The foot of a prosthetic knee's oil damper holds its valves and its pivot. Datum: damper axis at pivot height; x forward, y left, z up, mm.

- Pivot: two 10 mm journals with M6 ends, x 2.5, z 0; 46 between bush flanges.
- Outer body: M44 x 1, 42 bore above; ends 0.3 above the shoulder at z 30 and clamps cylinder and discs with 15 kN.
- Cylinder: 27 outside, on two discs seated at z 32, 2 mm dowel.
- Main valve on the axis: 12 mm, with a 5 mm stem leaving below.
- From the rear, x -26: M6 x 0.5 cartridges at y ±10, z 13, and quarter-turn cocks with levers at z 23; M10 x 0.5 sleeve at y 0, z 18; cover plate on two M3 screws.
- From below: safety screw (9.5, -4), charge valve (16, 3.5).
- Check ball, 4 mm: (9.4, 3.5).
- Oil 385 bar; pivot load 7.7 kN. 400 a year.

Everything meets in this block, so I order it by direction. What lies on the damper's axis is turned in one chucking: the M44 x 1 thread, the seal land, the 27 mm socket and the valve bores. They then run true to each other. The mill adds the rest.

In plan the round is drawn out to a flat rear face 28 mm wide for adjusters and levers, and cut to 45.8 mm across, which leaves 0.1 mm at each bush flange. Underneath only a beam 18 mm wide remains for the pivot. Each journal sits 7 mm deep in a 10 mm bore, so that its 3.9 kN goes into the bore and the M6 thread only holds it in.

Oil ways are straight drilled holes of 2 to 3.3 mm. The two that must start from outside are shut by 4 mm expander plugs. The lever recesses have walls 90° of swing apart, which serve as stops.

Aluminium 7075-T6 bears the pressure at low mass. Hard anodising guards the bores in which the valves and cocks move.

The part in FreeCAD (millimetres):

```python
"""Valve base."""

from math import asin, atan2, cos, degrees, hypot, radians, sin, sqrt, tan
import FreeCAD as App
import Part
from FreeCAD import Vector

EDGE = 0.4
SMALL_EDGE = 0.3
PITCH = {2: 0.4, 3: 0.5, 4: 0.7, 5: 0.8, 6: 1, 8: 1.25}  # ISO coarse threads
RELIEF = 2  # width of a thread's relief groove
BAY_HALF = 24
BUSH_WALL = 1
TRUNNION_D = 10
TRUNNION_PILOT = 7
TRUNNION_THREAD = 6
TRUNNION_TAPPED, TRUNNION_DRILLED = 16.5, 18
SIDE_PLAY = 0.1
PIVOT_AHEAD = 2.5
BARREL_D = 47
BARREL_BORE = 42
BARREL_THREAD = 44
BARREL_THREAD_L = 6
BODY_START = 30
CYLINDER_OD = 27
BASE_TOP, BASE_UNDER, PLATE_Z, PLATE_T, LID_T = 44, 7, 32, 4, 2
BEAM_W, BEAM_UNDER, BEAM_HALF = 18, -9, BAY_HALF - BUSH_WALL - SIDE_PLAY
BLOCK_BACK, BLOCK_HALF, COLLAR_D, COLLAR_R, LEVER_FLOOR = -26, 17, 59, 5, -23.5
PORT_D, PORT_R, PORT_Y, SELECTOR_Z, NEEDLE_Z, SWING_Z, VENT_Z = 2.5, 16.4, 10, 23, 13, 18, 25
PLUG_BORE = 5
PLUG_THREAD = 6
PLUG_PITCH = 0.5
RETAINER_SCREW = 3
RETAINER_SCREW_AT = (3.5, 10.2)
RETAINER_TAPPED = 5.5
RETAINER_DRILLED = 7
VALVE_BORE = 12
VALVE_FLOOR = 11
STEM_D = 5
STEM_POCKET = (8.4, 5)
FEED_Z, FEED_D, DRAIN_Z, DRAIN_D, FEED_RECESS = 20.3, 2.4, 15.5, 2, (4.4, 1)
DOWEL_R = 11.3
DOWEL_ANGLE = 215
DOWEL_D = 2
DOWEL_L = 10
RETURN_X = 16
RETURN_Y = 3.5
BALL_X = 9.4
BALL_POCKET = 5
BALL_SEAT = 3
BALL_POCKET_DEPTH = 3.8
SAFETY_AT = (9.5, -4)
SAFETY_POCKET = 4
SAFETY_BORE_L, SAFETY_WAY, SAFETY_VENT_R, SAFETY_VENT = 11.5, 7, 7.2, (3.3, 3)  # the screw's bore, its way past the beam, the pocket's vent
CHARGE_BORE_L = 10.3
CHARGE_VALVE = (4, 6)
CHARGE_SEAT = 15.7
NEEDLE_SEAT_X = -9
SPOOL_END = 3.5
LEVER_W = 6
LEVER_L = 12
LEVER_ANGLE = 45
DETENT_R = 6
DETENT_HOLE = (2.2, 1)
LATCH_HOLE = (2.2, 1.7)
SWING_OD = 9
SWING_THREAD = 10
SWING_FLOOR = -8
PORT_TAPPED, PORT_DRILLED, RETURN_D, VENT_D, OUTLET_D, HUB_RECESS_D = 5, 6.3, 3, 3.3, 2.7, 9.4
EXPANDER_D, EXPANDER_L, EXPANDER_X, EXPANDER_Y = 4, 4, 18.8, 14.8  # plugs that shut the two cross holes, and their seats
RING_BARREL = (38, 2)
SQUEEZE = 0.2
GROOVE_WIDTH = 1.4
BASE_RING_Z = 41.3
OUTER_PORT_X = -sqrt(PORT_R ** 2 - PORT_Y ** 2)
INNER_GALLERY, OUTER_GALLERY = (RETURN_D, PLATE_Z - NEEDLE_Z + 2), (PORT_D, BASE_TOP - NEEDLE_Z - 2)
SWING_FEED, DRAIN, RETURN_GALLERY = (FEED_D, -BLOCK_BACK - 4), (DRAIN_D, -BLOCK_BACK - 5), (RETURN_D, BASE_TOP - VENT_Z + 4)
VENT_WAY, SWING_OUTLET = (VENT_D, EXPANDER_X - 2), (OUTLET_D, EXPANDER_Y + PORT_Y - 0.5)
SAFETY_ANGLE = degrees(atan2(SAFETY_AT[1], SAFETY_AT[0]))
SWING_L = SWING_FLOOR - BLOCK_BACK
SPOOL_BORE_L, NEEDLE_BORE_L = SPOOL_END + 1.5 - LEVER_FLOOR, NEEDLE_SEAT_X - 0.75 - BLOCK_BACK
DOWEL_DEPTH = DOWEL_L - PLATE_T - LID_T + 1.5
SIDES = (-1, 1)
X, Y, Z = Vector(1, 0, 0), Vector(0, 1, 0), Vector(0, 0, 1)


def polygon(points):
    """A closed polygon's face."""
    return Part.Face(Part.makePolygon([*points, points[0]]))


def hole(at, along, *steps, point=True):
    """A stepped hole from a point, as a solid to cut; steps are (diameter, depth). Each step ends in a 118 degree drill point, or flat."""
    corners = [(0, 0)]
    for (d, depth), (following, _) in zip(steps, [*steps[1:], (0, 0)]):
        corners += [(d / 2, corners[-1][1]), (d / 2, depth)]
        drop = (d - following) / 2 / tan(radians(59)) if point else 0
        corners.append((following / 2, depth + drop))
    start = Vector(*at)
    out = X if along.z else Z
    section = polygon([start + out * r + along * depth for r, depth in dict.fromkeys(corners)])
    return section.revolve(start, along, 360)


def tapped(at, along, size, depth, drilled):
    """A blind tapped hole: the thread at its major diameter, and the tap drill's hole beyond it."""
    return [hole(at, along, (size - PITCH[size], drilled)),
            hole(at, along, (size, depth), point=False)]


def polar(radius, angle):
    return radius * cos(radians(angle)), radius * sin(radians(angle))


def lever_frames():
    """For the cycling lever and the lock lever: (y, z) of its spool, the middle of its swing as an angle from y, and the hole that holds it."""
    return [((-PORT_Y, SELECTOR_Z), 90, LATCH_HOLE), ((PORT_Y, SELECTOR_Z), 0, DETENT_HOLE)]


def lever_recess(at, middle):
    """The sector in which a lever swings; its walls are the lever's stops."""
    apex, reach = -LEVER_W / 2 / sin(radians(LEVER_ANGLE)), LEVER_L + LEVER_W / 2
    sector = polygon([Vector(0, apex, 0), Vector(0, apex + reach, -reach), Vector(0, apex + reach, reach)])
    sector.rotate(Vector(0, 0, 0), X, middle)
    sector.translate(Vector(LEVER_FLOOR, *at))
    return sector.extrude(Vector(-5, 0, 0))


def detent_holes(at, middle):
    """Where a lever's ball or pin drops in, at both ends of its swing."""
    return [(LEVER_FLOOR, at[0] + y, at[1] + z) for y, z in (polar(DETENT_R, middle + way * LEVER_ANGLE) for way in SIDES)]


def retainer_screws():
    return [(BLOCK_BACK, side * RETAINER_SCREW_AT[0], RETAINER_SCREW_AT[1]) for side in SIDES]


def plug_port(at, along, depth):
    """An M6 x 0.5 port that leads into a reamed bore for an O-ring."""
    return [hole(at, along, (PLUG_THREAD - PLUG_PITCH, PORT_DRILLED), (PLUG_BORE, depth)),
            hole(at, along, (PLUG_THREAD, PORT_TAPPED), point=False)]


def cross_hole(seat, along, way):
    """An oil way that is drilled from outside, behind the seat of an expander plug."""
    return [hole(seat, along, way),
            hole(seat, -along, (EXPANDER_D, 2 * EXPANDER_L), point=False)]


def base_plan():
    """The valve base from above: the barrel's round, drawn out to a flat face for the adjusters, with flats that pass between the trunnion bushes."""
    corner = hypot(BLOCK_BACK, BLOCK_HALF)
    tangent = degrees(atan2(BLOCK_HALF, BLOCK_BACK)) - 90 + degrees(asin(BARREL_D / 2 / corner))
    start = Vector(*polar(BARREL_D / 2, -tangent), -50)
    end = Vector(*polar(BARREL_D / 2, tangent), -50)
    front = Part.Arc(start, Vector(BARREL_D / 2, 0, -50), end).toShape()
    back = Part.makePolygon([end, Vector(BLOCK_BACK, BLOCK_HALF, -50), Vector(BLOCK_BACK, -BLOCK_HALF, -50), start])
    plan = Part.Face(Part.Wire([front, *back.Edges])).extrude(Vector(0, 0, 100))
    return plan.common(Part.makeBox(COLLAR_D, 2 * BEAM_HALF, 100, Vector(-COLLAR_D / 2, -BEAM_HALF, -50)))


def base_blank():
    """The valve base as turned."""
    land, collar, thread = BARREL_BORE / 2 - 0.05, COLLAR_D / 2, BARREL_THREAD / 2
    relief = thread - 0.8
    cord = RING_BARREL[1]
    ring_root, ring_half = BARREL_BORE / 2 - cord * (1 - SQUEEZE), GROOVE_WIDTH * cord / 2
    cylinder, valve, stem = CYLINDER_OD / 2, VALVE_BORE / 2, STEM_D / 2
    corners = [
        (stem, BEAM_UNDER), (BARREL_D / 2 + 0.5, BEAM_UNDER), (BARREL_D / 2 + 0.5, BASE_UNDER), (collar, BASE_UNDER), (collar, BODY_START),
        # thread and its relief
        (relief, BODY_START), (relief, BODY_START + RELIEF), (thread, BODY_START + RELIEF),
        (thread, BODY_START + BARREL_THREAD_L), (land, BODY_START + BARREL_THREAD_L + 1),
        # groove for the O-ring that seals in the barrel
        (land, BASE_RING_Z - ring_half), (ring_root, BASE_RING_Z - ring_half), (ring_root, BASE_RING_Z + ring_half), (land, BASE_RING_Z + ring_half),
        (land, BASE_TOP - EDGE), (land - EDGE, BASE_TOP),
        # bores for the cylinder, the main valve and its stem
        (cylinder + EDGE, BASE_TOP), (cylinder, BASE_TOP - EDGE), (cylinder, PLATE_Z),
        (valve + SMALL_EDGE, PLATE_Z), (valve, PLATE_Z - SMALL_EDGE), (valve, VALVE_FLOOR),
        (stem + EDGE, VALVE_FLOOR), (stem, VALVE_FLOOR - EDGE),
    ]
    blank = polygon([Vector(r, 0, z) for r, z in corners]).revolve(Vector(0, 0, 0), Z, 360)
    blank = blank.makeFillet(COLLAR_R, [e for e in blank.Edges if e.BoundBox.XLength > COLLAR_D - 0.1])
    # the seam goes where the safety valve's vent breaks into the valve bore's chamfer
    blank.rotate(Vector(0, 0, 0), Z, SAFETY_ANGLE)
    return blank


base = base_blank().common(base_plan())

# a beam for the trunnions is left underneath
beam_back, beam_front = PIVOT_AHEAD - BEAM_W / 2, PIVOT_AHEAD + BEAM_W / 2
cuts = [Part.makeBox(35 + beam_back, 70, 20, Vector(-35, -35, BASE_UNDER - 20)),
        Part.makeBox(35 - beam_front, 70, 20, Vector(beam_front, -35, BASE_UNDER - 20))]

for side in SIDES:
    at, y = (PIVOT_AHEAD, side * BEAM_HALF, 0), side * PORT_Y
    inward = Vector(0, -side, 0)
    cuts += tapped(at, inward, TRUNNION_THREAD, TRUNNION_TAPPED, TRUNNION_DRILLED)
    cuts.append(hole(at, inward, (TRUNNION_D, TRUNNION_PILOT), point=False))
    # selector above, needle or fill plug below; one gallery comes from the cylinder, one goes to the accumulator
    cuts.append(hole((BLOCK_BACK, y, SELECTOR_Z), X, (HUB_RECESS_D, LEVER_FLOOR - BLOCK_BACK), point=False))
    cuts += plug_port((LEVER_FLOOR, y, SELECTOR_Z), X, SPOOL_BORE_L)
    cuts += plug_port((BLOCK_BACK, y, NEEDLE_Z), X, NEEDLE_BORE_L)
    cuts.append(hole((BLOCK_BACK, y, NEEDLE_Z), X, (PORT_D, -BLOCK_BACK)))
    cuts.append(hole((0, y, PLATE_Z), -Z, INNER_GALLERY))
    cuts.append(hole((OUTER_PORT_X, y, BASE_TOP), -Z, OUTER_GALLERY))
for spool, middle, catch in lever_frames():
    cuts.append(lever_recess(spool, middle))
    for at in detent_holes(spool, middle):
        cuts.append(hole(at, X, catch))
for at in retainer_screws():
    cuts += tapped(at, X, RETAINER_SCREW, RETAINER_TAPPED, RETAINER_DRILLED)

# swing regulator: the main valve's flange uncovers its feed, the room under the poppet always drains into it,
# and its outlet joins the gallery under the lock cock; the same cross hole brings the cycling oil there, so the lock shuts that too
swing = (BLOCK_BACK, 0, SWING_Z)
cuts.append(hole(swing, X, (SWING_THREAD - PLUG_PITCH, PORT_DRILLED)))
cuts.append(hole(swing, X, (SWING_THREAD, PORT_TAPPED), (SWING_OD, SWING_L), (FEED_RECESS[0], SWING_L + FEED_RECESS[1]), point=False))
cuts.append(hole((BLOCK_BACK, 0, FEED_Z), X, SWING_FEED))
cuts.append(hole((BLOCK_BACK, 0, DRAIN_Z), X, DRAIN))
cuts += cross_hole((OUTER_PORT_X, EXPANDER_Y, SWING_Z), -Y, SWING_OUTLET)

# return way with the check ball's seat; it also vents the room above the main valve's flange and the safety valve's pocket
cuts.append(hole((RETURN_X, RETURN_Y, BASE_TOP), -Z, RETURN_GALLERY))
cuts += cross_hole((EXPANDER_X, RETURN_Y, VENT_Z), -X, VENT_WAY)
cuts.append(hole((BALL_X, RETURN_Y, PLATE_Z), -Z, (BALL_POCKET, BALL_POCKET_DEPTH), (BALL_SEAT, PLATE_Z - VENT_Z)))
cuts.append(hole((*polar(SAFETY_VENT_R, SAFETY_ANGLE), PLATE_Z), -Z, SAFETY_VENT, point=False))

# from below: the safety valve's pocket and screw, the charge port and the pocket of the stem's spring
safety, charge = (*SAFETY_AT, BASE_UNDER), (RETURN_X, RETURN_Y, BASE_UNDER)
cuts.append(hole(safety, -Z, (SAFETY_WAY, BASE_UNDER - BEAM_UNDER), point=False))
cuts += plug_port(safety, Z, SAFETY_BORE_L)
cuts.append(hole(safety, Z, (SAFETY_POCKET, PLATE_Z - BASE_UNDER), point=False))
cuts += plug_port(charge, Z, CHARGE_BORE_L)
cuts.append(hole(charge, Z, (CHARGE_VALVE[0], CHARGE_SEAT), (CHARGE_VALVE[0] - 0.2, VENT_Z - BASE_UNDER), point=False))
cuts.append(hole((0, 0, BEAM_UNDER), Z, STEM_POCKET, point=False))
cuts.append(hole((*polar(DOWEL_R, DOWEL_ANGLE), PLATE_Z), -Z, (DOWEL_D, DOWEL_DEPTH)))

for tool in cuts:
    base = base.cut(tool)

result = base.removeSplitter()
Part.show(result)
```
